- Shields the lowest wafer in a 278 mm deep rack from below, and keeps a locking slide in the left wall.
- Datum: the rack's front edge and mid-plane.
- Side walls: inner faces 265 mm apart, each with a slit 2.3 mm high and 6.5 mm deep, open at front and back.
- A cross bar below has M3 threads 122 mm back, 100 mm either side of the mid-plane. Screw heads may not stand proud.
- The slide moves vertically, flush with the left inner face, from 43 to 87 mm back. The cover's edge must stop it tipping inward by more than 0.5 mm. From 43 to 63 mm back, a lug on it stands 3 mm further inward and dips to the cover's level.
- A gripper 80 mm wide reaches 14 mm behind the front edge at the middle.
- 600 a year; washed and dried at 80 °C.

A flat sheet in the two slits needs no frame of its own. I laser cut it from 2 mm 6061-T6, 277.6 mm wide: 0.4 mm of side play and 0.3 mm in height let it slide in after anodising.

The left edge does the precise work. Its cut-out is 46 mm long, 1 mm clear at each end of the slide, and its inner edge stands 0.3 mm from the slide's face, inside the 0.5 mm allowed. A deeper step, 22 mm long, passes the lug with 1 mm to spare.

At the front, a scallop of 100 mm radius is 120 mm wide and 20 mm deep. With the sheet starting 11 mm back, its edge is about 23 mm back at the gripper's corners, against 14 mm needed. The right front corner is cut away too.

Two countersinks of 6.72 mm take M3 heads 1.86 mm high, so they sit flush in the 2 mm sheet.

The part in OpenSCAD (millimetres):

```openscad
// Bottom cover. x = 0 is the rack's mid-plane, y = 0 lies 139 mm behind its front edge.

$fn = 96;

WIDTH = 287;
DEPTH = 278;
PLATE_T = 11;
COVER_T = 2;
COVER_W = 277.6;
COVER_FRONT = -128;
COVER_BACK = 137;
SCALLOP_R = 100;
SCALLOP_DEPTH = 20;
NOTCH_X = 104;
NOTCH_Y = -90;
NOTCH_R = 3;
COVER_R = 1;
COVER_SCREW_X = [-100, 100];
COVER_HOLE = 4.2;
COUNTERSINK = 6.72;  // for an ISO 10642 head
BAR_Y = [-17, 113];
LOCK_Y = -96;
NECK_W = 20;
LUG_T = 3;
KEEPER_GAP = 0.3;
CUTOUT_PLAY = 1;
FOOT_W = 44;
eps = 0.01;

// rounds all corners, outer and inner
module round_corners(r) {
    offset(r = r) offset(delta = -r)
        offset(r = -r) offset(delta = r)
            children();
}

module cover_outline() {
    difference() {
        round_corners(COVER_R)
            difference() {
                translate([-COVER_W / 2, COVER_FRONT])
                    square([COVER_W, COVER_BACK - COVER_FRONT]);
                translate([NOTCH_X, NOTCH_Y - DEPTH])
                    square([COVER_W, DEPTH]);
                // passes the slide and its lug
                translate([-WIDTH / 2, LOCK_Y - CUTOUT_PLAY])
                    for (cut = [[KEEPER_GAP, FOOT_W], [LUG_T + CUTOUT_PLAY, NECK_W]])
                        square([PLATE_T + cut[0], cut[1] + 2 * CUTOUT_PLAY]);
            }

        // larger radius on the front corner beside the notch
        translate([NOTCH_X - NOTCH_R, COVER_FRONT + NOTCH_R])
            difference() {
                translate([0, -NOTCH_R - eps])
                    square(NOTCH_R + eps);
                circle(NOTCH_R);
            }

        translate([0, COVER_FRONT + SCALLOP_DEPTH - SCALLOP_R])
            circle(SCALLOP_R, $fn = 360);
    }
}

// countersunk at 90 degrees, from z = 0 down
module countersunk_hole() {
    sink = (COUNTERSINK - COVER_HOLE) / 2;
    translate([0, 0, -COVER_T - eps])
        cylinder(d = COVER_HOLE, h = COVER_T + 2 * eps);
    translate([0, 0, -sink])
        cylinder(r1 = COVER_HOLE / 2, r2 = COUNTERSINK / 2 + eps, h = sink + eps);
}

module cover() {
    difference() {
        linear_extrude(COVER_T) cover_outline();
        for (x = COVER_SCREW_X)
            translate([x, BAR_Y[0], COVER_T]) countersunk_hole();
    }
}

cover();
```
